A camera looks straight up through a culture plate. Above the plate a ring of LEDs must hang on the camera's axis, and colonies should show bright on a dark ground.

Datum: the camera's axis at the height of the stand's top; x toward the stand (mm).

- Ring board: 54 across with a 24 mm hole, and a tab 32 wide out to x 64. It hangs under the part with M3 screws at x 33, y ±10.
- Stand: top face x 115 to 135, 40 wide; M4 threads, 10 deep, at x 125, y ±11.
- Hands load plates nearby, so expect a knock of 20 N at the free end and no sharp corners there.
- What the camera sees through the ring's hole must be dark and plain.

One per instrument, 100 a year.

The dark ground comes for free if the arm has no hole over the ring: the camera then looks at its black anodised underside. So the arm is a plain flat plate in aluminium 6061, milled to outline and drilled.

The free end follows the board at 54 mm wide, with 26 mm radii that make it nearly round, so it shades the LEDs from above and has nothing for a glove to catch on. From x 54 it tapers to the stand's 40 mm.

Thickness is 8 mm. A 20 N knock at the tip acts 142 mm from the stand's edge, where the arm is about 43 wide: 2,840 N mm over 464 mm³ is 6 MPa, and the arm itself bends by little more than 0.1 mm.

The two M4 heads are sunk 4.5 mm. A 12 mm screw then reaches 8.5 mm into the stand. The board's M3 screws go into threads cut right through the plate.

The model, in FreeCAD:

```python
"""Light arm."""

import math

import FreeCAD as App
import Part
from FreeCAD import Vector

OPTIC_X = -9
STAND_X = 116
STAND_T = 20
STAND_W = 40
STAND_SCREWS = (-11, 11)
ARM_T = 8
RING_D = 54
RING_SCREWS = [(33, -10), (33, 10)]
CLEAR = {3: 3.4, 4: 4.5, 5: 5.5, 6: 6.6}
SINK_D = {3: 6, 4: 8, 6: 11}
SINK = {3: 3.5, 4: 4.5, 6: 6.5}


def at(z, points):
    return [Vector(x, y, z) for x, y in points]


def bore(d, depth):
    """A flat-bottomed hole along -z."""
    return Part.makeCylinder(d / 2, depth, Vector(0, 0, 0), Vector(0, 0, -1))


def sunk(size, depth=None):
    """A through hole along -z, counterbored for a cap screw."""
    return bore(CLEAR[size], 50).fuse(bore(SINK_D[size], depth or SINK[size])).removeSplitter()


def cut(part, tool, places):
    """Takes the tool out of the part, at each place."""
    return part.cut([tool.translated(place) for place in places])


def rounded_face(outline):
    """A face from (x, y, corner radius) points."""
    points = [Vector(x, y, 0) for x, y, _ in outline]
    arcs = []
    for i, (_, _, radius) in enumerate(outline):
        p = points[i]
        u = (points[i - 1] - p).normalize()
        v = (points[(i + 1) % len(points)] - p).normalize()
        half = u.getAngle(v) / 2
        reach = radius / math.tan(half)
        middle = p + (u + v).normalize() * (radius / math.sin(half) - radius)
        arcs.append((p + u * reach, middle, p + v * reach))

    edges = []
    for i, (start, middle, end) in enumerate(arcs):
        edges.append(Part.LineSegment(arcs[i - 1][2], start).toShape())
        edges.append(Part.Arc(start, middle, end).toShape())
    return Part.Face(Part.Wire(edges))


ARM_END = STAND_X + STAND_T / 2 - OPTIC_X
ARM_OUTLINE = [
    (-RING_D / 2, -RING_D / 2, 26),
    (RING_D, -RING_D / 2, 8),
    (ARM_END, -STAND_W / 2, 2),
    (ARM_END, STAND_W / 2, 2),
    (RING_D, RING_D / 2, 8),
    (-RING_D / 2, RING_D / 2, 26),
]

arm = rounded_face(ARM_OUTLINE).extrude(Vector(0, 0, ARM_T))
arm = cut(arm, bore(3, ARM_T), at(ARM_T, RING_SCREWS))
arm = cut(arm, sunk(4), at(ARM_T, [(STAND_X - OPTIC_X, y) for y in STAND_SCREWS]))

result = arm
Part.show(result)
```
